- The job: roll a 35 mm ball out of the corner of a foosball field, toward the goal and toward the defenders.
- Datum: the corner where side wall and end wall meet at a right angle.
- It lies in a recess 1 mm deep, reaching 200 mm along the side wall and 250 mm along the end wall, with an 11 mm radius at the corner opposite the datum.
- A sloping strip carries on along the side wall from 200 mm: 30 mm wide, 3.5 mm high at the wall and 1 mm at its edge, measured from the recess.
- The keeper's foot passes 8 mm above the field, 80 mm from the end wall, and comes no nearer to the side wall than 221 mm. It must not touch.
- Struck by balls and leaned on by hands, indoors.
- 10,000 a year of this hand.

Two plane slopes do the job. From 13 mm above the recess at the corner, one falls to 1 mm over 200 mm (3.4 degrees) and the other to 1 mm over 250 mm (2.7 degrees). The 1 mm edges end flush with the field, so the ball meets no step. Under the keeper's nearest position the ramp stands only 1.4 mm above the field, which leaves his foot 6.6 mm.

I mould it in green ABS. A solid wedge 13 mm thick would sink, so four pockets from below leave a 2.5 mm skin on 1.6 mm ribs. Toward the thin edges, where the wedge is down to about 3 mm, it stays solid.

The strip's section is built in along the side wall, so the strip runs on without a notch. The two wall faces stand off by 0.2 mm and lean back 1 degree, for fit and draft.

CAD program (CadQuery, mm):

```python
"""Left corner ramp. Two slopes, toward the goal and toward the defence; the edge strip's section runs on into it."""

from math import radians, tan
import cadquery as cq

FIT = 0.2
WALL = 2.5
DRAFT = 0.6
RAMP_L, RAMP_W, RAMP_H, RAMP_R, STRIP_W, STRIP_H = 200, 250, 13, 11, 30, 3.5  # slopes that roll the ball into reach
LAND = 1  # their thin edges, and the recess that sinks these flush with the field
RIB = 1.6


def under_slopes(top):
    """The space below both slopes, which start at height top."""
    low = top - (RAMP_H - LAND)
    goal = (
        cq.Workplane("XZ")
        .polyline([(0, -RAMP_H), (RAMP_L, -RAMP_H), (RAMP_L, low), (0, top)])
        .close()
        .extrude(-RAMP_W)
    )
    defence = (
        cq.Workplane("YZ")
        .polyline([(0, -RAMP_H), (RAMP_W, -RAMP_H), (RAMP_W, low), (0, top)])
        .close()
        .extrude(RAMP_L)
    )
    return goal.intersect(defence)


strip = (
    cq.Workplane("YZ")
    .polyline([(0, 0), (STRIP_W, 0), (STRIP_W, LAND), (0, STRIP_H)])
    .close()
    .extrude(RAMP_L)
)

cell_x, cell_y = 0.4 * RAMP_L, 0.4 * RAMP_W
plan = (
    cq.Workplane("XY")
    .box(RAMP_L, RAMP_W, RAMP_H + 1, centered=False)
    .edges("|Z and >X and >Y")
    .fillet(RAMP_R)
)
pockets = (
    cq.Workplane("XY")
    .center(cell_x + RIB, cell_y + RIB)
    .rarray(cell_x, cell_y, 2, 2)
    .rect(cell_x - RIB, cell_y - RIB)
    .extrude(RAMP_H + 1, taper=DRAFT)
)
ramp = (
    strip
    .union(plan.intersect(under_slopes(RAMP_H)))
    .cut(pockets.intersect(under_slopes(RAMP_H - WALL)))
)

# the two outer sides lean inward by one degree
lean = [(-1, -1), (FIT - tan(radians(1)), -1), (FIT + (RAMP_H + 1) * tan(radians(1)), RAMP_H + 1), (-1, RAMP_H + 1)]
ramp = (
    ramp
    .cut(cq.Workplane("XZ", origin=(0, -1, 0)).polyline(lean).close().extrude(-(RAMP_W + 2)))
    .cut(cq.Workplane("YZ", origin=(-1, 0, 0)).polyline(lean).close().extrude(RAMP_L + 2))
)

result = ramp
```
